A seat test rig stands on a hollow steel bed. This part is the long outer wall on one side of it.

- Fits between the end walls, whose inner faces are 2,360 mm apart.
- Fills the height from the floor pads, whose tops are 15 mm above the floor, to the underside of the bed plate at 220 mm.
- Five cross ribs meet its inner face, at 0, ±400 and ±800 mm from mid-length.
- Rests on pads at both ends and in the middle.
- Test force bends the bed lengthwise with 46 kN m. Assume the two side walls carry it alone, 23 kN m each.
- Indoor workshop; it stays in place for the bed's life.
- 20 a year.

Length and height follow from the neighbours: 2,360 × 205 mm. What remains is thickness and material.

As a plain upright plate, 20 mm thick, the wall has a section modulus of 20 × 205²/6 = 140,000 mm³. With 23 kN m that gives 164 MPa, below the 225 MPa yield of S235 at this thickness. At 14 mm it would see 235 MPa, right at the yield of thinner plate. Once the bed plate above works as a flange, the real stress is far lower, which the welds need under repeated load. A stronger steel would add nothing.

It is laser-cut from 20 mm plate as a bare rectangle. The ribs butt against it, so it needs no slots or holes, and either face can look outward. It is welded in and painted with the whole bed.

The model, in CadQuery:

```python
"""Side skirt, drawn lying flat: x runs along it from mid-length, y up from its lower edge (15 mm above the floor), z through its thickness."""

import cadquery as cq

BED_L = 2500
OVERHANG = 50
WEB_H = 205
WEB_T = 20
SKIRT_L = BED_L - 2 * OVERHANG

result = cq.Workplane("XY").box(SKIRT_L - 2 * WEB_T, WEB_H, WEB_T, centered=(True, False, False))
```
